A removable roof cover of 2 mm steel on a tracked vehicle is held by only four screws, one in the middle of each side, and a pair of these pieces must stiffen its rim so that the foam seal outside them is pressed along its whole length. They hang under the cover inside a roof opening of 316 × 696 mm with 6 mm corner radii, have 45 mm of free depth above the cables, and take the ends of cross-beams that bring up to 1000 N of payload, half to each long side. The yearly need is 120, for outdoor use.

Between the screws the bare sheet would bow up and let the seal leak. A strip on edge cures that cheaply: 2 × 22³ / 12 = 1770 mm⁴ for a rib 22 mm deep, against 19 mm⁴ for a 28 mm strip of the flat cover.

A full rim could be four strips with four welded corners. I fold each piece once into an L with legs of 688 and 306 mm. Two identical pieces then close the rim, with only two corners to weld and a single part to cut.

The rim measures 308 × 688 mm outside, so it enters the opening with 4 mm on each side and centres the cover roughly as it goes down. How the rim bends under the payload, which the cover and the seal help to carry, is still to be tested. S235, 2 mm thick, matches the cover and welds to it without burning through either. The inside bend radius is 2 mm.

The part in build123d (millimetres):

```python
"""Cover rib."""

from math import radians, tan
from build123d import *

shell_t = 2
frame_w = 24
cover_x = 182
cover_y = (378, 1122)
rib_h, rib_inset = 22, frame_w + 4
FAR = 3000


def outline(points):
    """A polygon where its points are, facing up."""
    area = sum(a[0] * b[1] - b[0] * a[1] for a, b in zip(points, points[1:] + points[:1]))
    return Face(Wire.make_polygon(points if area > 0 else points[::-1]))


def panels(development, creases, thickness, radius):
    """The flat panels of a sheet piece, and for each bend its two tangent lines and its ends.
    The development is drawn sharp along the underside; creases are (x, angle), up positive."""
    backs = [(radius + thickness * (angle > 0)) * tan(radians(abs(angle) / 2)) for _, angle in creases]
    cuts = [-FAR, *(x + s * back for (x, _), back in zip(creases, backs) for s in (-1, 1)), FAR]
    flats = [(development & outline([(a, -FAR), (b, -FAR), (b, FAR), (a, FAR)])).faces()[0] for a, b in zip(cuts[::2], cuts[1::2])]
    bends = []
    for k, lines in enumerate(zip(cuts[1::2], cuts[2::2])):
        ends = [[v.Y for v in flat.vertices() if abs(v.X - x) < 1e-4] for flat, x in zip(flats[k:], lines)]
        bends.append((*lines, max(map(min, ends)), min(map(max, ends))))
    return flats, bends


def folded(development, creases, thickness, radius):
    """Folds a development."""
    flats, bends = panels(development, creases, thickness, radius)
    base = sum(x < 0 for x, _ in creases)
    with BuildPart() as part:
        extrude(flats[base], amount=thickness, dir=(0, 0, 1))
        for way, numbers in ((1, range(base, len(creases))), (-1, range(base - 1, -1, -1))):
            place = Location()
            for k in numbers:
                (x, angle), (left, right, y0, y1) = creases[k], bends[k]
                start = left if way > 0 else right
                section = Face(Wire.make_polygon([(start, y0, 0), (start, y1, 0), (start, y1, thickness), (start, y0, thickness)]))
                hinge = Axis((start, 0, radius + thickness if angle > 0 else -radius), (0, -way * angle, 0))
                add(place * Solid.revolve(section, abs(angle), hinge))
                place = place * Pos(x, 0, 0) * Rot(0, -way * angle, 0) * Pos(-x, 0, 0)
                add(place * Solid.extrude(flats[k + (way > 0)], (0, 0, thickness)))
    return part.part


rib_x, rib_len = cover_x - rib_inset, cover_y[1] - cover_y[0] - 2 * rib_inset


def cover_rib_sheet():
    """Two of these make a rim under the roof cover, so that four screws press the whole gasket."""
    with BuildSketch() as development:
        Rectangle(rib_len + 2 * rib_x - shell_t, rib_h, align=(Align.MIN, Align.MIN))
    return development.sketch, [(rib_len, 90)], shell_t, shell_t


result = folded(*cover_rib_sheet())
```
